A wafer load port has eight status lamps in a row, with a small legend window above each, cut in a flat painted steel strip 1.5 mm thick. We need whatever closes these windows from behind, 300 sets a year. Taking the centre of the window row as datum, the windows are 11 mm wide and 12 mm high at 38.5 mm pitch; the lamps' nuts, 17.3 mm over their corners, sit on the strip's rear face 21 mm below, and the strip ends 18 mm above and 171 mm to either side. Nothing loads it except a cloth with diluted alcohol wiped over the front, and the wiring behind should not show.

One pane for all eight windows means one part to place instead of eight. It is smoked acrylic, 2 mm thick, dark enough to hide the wiring. A flat outline at this volume needs no mould, so it is laser-cut.

The pane is 308 x 20 mm. It laps the windows by 4 mm above and below and by 13.8 mm at the ends, which gives a continuous band for bonding to the strip. Its lower edge lies 11 mm above the lamps' centres and clears the nuts' corners by 2.3 mm. It has no holes and is symmetrical, so it can't be fitted the wrong way round.

Laser-cut acrylic edges hold stress and can craze in alcohol. Here they all lie behind steel, and the cloth reaches only the faces in the windows. Even so, the wiping is to be tested.

The model, in OpenSCAD:

```openscad
// Legend pane. Shuts the legend windows from behind.

$fn = 96;

LAMP_PITCH = 38.5;
LAMP_COUNT = 8;
PANE_H = 20;
EYE_T = 2;
CORNER_R = 2;

module pane() {
    linear_extrude(EYE_T)
        offset(r = CORNER_R)
            square([LAMP_COUNT * LAMP_PITCH - 2 * CORNER_R, PANE_H - 2 * CORNER_R], center = true);
}

pane();
```
